A finger button for a pipette pump, pressed thousands of times a week with up to 13 N. Each pump has two, so we need 40,000 a year. Gloves are wet with alcohol at times.

Datum: the stem's axis, x rearward from the front of the grip, at rest; stroke 7 mm.

- Stem: knurled spigot, 4.1 mm across, from x = -5.5 to a shoulder at x = 0.5.
- Return spring: 8.8 mm outside, 7.5 inside; its front end sits at x = -7.5.
- Valve body: a barrel up to 11.6 mm across from x = 5.5 on, with a pocket 9.1 mm across whose floor, at x = 7.5, must end the stroke.
- Housing: opening 16.5 mm across up to x = 5.2, then 19.1 mm.
- Switch lever and detent spring: they are worked by a round edge 18.6 mm across that stands at x = 10.5.

The finger face must stay proud of the grip at full stroke.

The stroke and the switching points depend on lengths along one axis, so a single moulding carries them all. PP slides in the housing without grease and shrugs off alcohol.

The button is 16 mm across with a dish 2.5 mm deep. Its rim stands 10.8 mm proud at rest and 3.8 mm at full stroke. Behind the opening it widens to a skirt of 18.6 mm, which cannot pass the 16.5 mm hole and whose end works lever and detent. A 0.2 mm bevel eases that edge.

Inside, a 7 mm boss centres the spring and ends at x = 0.5, so it meets the pocket's floor after exactly 7 mm. Its hole is 4.0 mm across for the 4.1 mm knurl, and 1 mm deeper than the spigot, so the shoulder seats first. Walls are about 1.6 mm, and the bore, 12.4 mm at its narrowest, clears the barrel. The mould parts at the skirt's end, which hides the gate.

The part in FreeCAD (millimetres):

```python
"""Trigger. Its z is the brief's x: along the stem's axis, rearward from the front of the grip."""

import FreeCAD as App
import Part
from FreeCAD import Vector

TRIGGER_D = 16
TRIGGER_X = -10.8
DISH = 2.5
TRAVEL = 7
SKIRT_D, SKIRT_X, SKIRT_END, SKIRT_EDGE, TRIGGER_WALL, SPRING_X = 18.6, 5.5, 10.5, 0.2, 1.6, -7.5
MOUTH_X = 7.5
SPIGOT_D = 4
SPIGOT_L = 6
STEM_X = MOUTH_X - TRAVEL  # the trigger's boss ends here, and stops on the barrel


def turned(*profile):
    """A profile of (radius, z), revolved about z."""
    points = [Vector(x, 0, z) for x, z in profile]
    face = Part.Face(Part.makePolygon(points + points[:1]))
    return face.revolve(Vector(0, 0, 0), Vector(0, 0, 1), 360)


r, skirt, bore, boss = TRIGGER_D / 2, SKIRT_D / 2, TRIGGER_D / 2 - TRIGGER_WALL, SPIGOT_D / 2 + 1.5
dish = ((r - 0.8) ** 2 + DISH**2) / (2 * DISH)
trigger = turned((0, TRIGGER_X), (r - 0.2, TRIGGER_X), (r, SKIRT_X), (skirt - 0.05, SKIRT_X), (skirt, SKIRT_END - SKIRT_EDGE), (skirt - SKIRT_EDGE, SKIRT_END), (skirt - TRIGGER_WALL, SKIRT_END),
                 (skirt - TRIGGER_WALL - 0.1, SKIRT_X + 2), (bore, SKIRT_X + 1), (bore - 0.2, SPRING_X), (boss + 0.1, SPRING_X), (boss, STEM_X), (0, STEM_X))
rim = [e for e in trigger.Edges if abs(e.CenterOfMass.z - TRIGGER_X) < 1e-4 and isinstance(e.Curve, Part.Circle)]
trigger = trigger.makeFillet(0.5, rim)
trigger = trigger.cut(Part.makeSphere(dish, Vector(0, 0, TRIGGER_X + DISH - dish), Vector(0, -1, 0)))
trigger = trigger.cut(Part.makeCylinder(SPIGOT_D / 2, SPIGOT_L + 1, Vector(0, 0, STEM_X - SPIGOT_L - 1)))

result = trigger
Part.show(result)
```
